To tell a torque limiter how far a pump's tilting plate has swung, this bracket carries a pin at 7.5 mm from the plate's pivot axis, measured parallel to the running face. It sits on a flat at the plate's side, which begins 12 mm above the pivot's level and has two M6 threads at 22 mm above that level, 8 mm to either side of the axis. The pin screws in with an M8 x 1 thread, square to the flat, and bears up to 300 N at 38 mm beyond the bracket; the pump's case leaves 12 mm in front of the flat, all of it is bathed in oil, and 1,000 pumps are made a year.

The bracket has to reach down from the flat to the pivot's level and hold a pin there, within 12 mm of depth. A plain block does that: 32 mm wide, 39 mm high and 10 mm thick, sawn from bright flat bar, then drilled and tapped in a jig. 

The pin's load bends the free lower part with 300 N x 43 mm = 13 Nm. On the 24 x 10 mm left beside the thread that is about 32 MPa, so S355 needs no hardening. The 10 mm thickness gives the M8 x 1 thread its length.

The two screw holes are countersunk. Ordinary socket heads would stand 6 mm proud of the block, and only 2 mm is free there. The cones also centre the block on its screws, which helps to place the pin.

The pin's hole is 7.5 mm to one side of the middle and leaves at least 4 mm of metal round its thread.

The part in CadQuery (millimetres):

```python
"""Feedback lug. The origin is on the pivot's axis, 60 mm behind the flat, which is at y = -60."""

import cadquery as cq

M8F = (8, 1)
LUG_W, LUG_Y, LUG_Z, LUG_SCREWS = 32, (-70, -60), (-8, 31), [(-8, 22), (8, 22)]  # screwed on once the face is lapped
FEEDBACK_X = 7.5

LUG_T = LUG_Y[1] - LUG_Y[0]

lug = (
    cq.Workplane("XY", origin=(0, LUG_Y[0], LUG_Z[0]))
    .box(LUG_W, LUG_T, LUG_Z[1] - LUG_Z[0], centered=(True, False, False))
    .copyWorkplane(cq.Workplane("XZ", origin=(0, LUG_Y[0], 0)))
    .pushPoints([(FEEDBACK_X, 0)])
    .hole(M8F[0])  # feedback pin
    .copyWorkplane(cq.Workplane("XZ", origin=(0, LUG_Y[0], 0)))
    .pushPoints(LUG_SCREWS)
    .cskHole(6.4, 13.44, 90)  # ISO 10642
)

result = lug
```
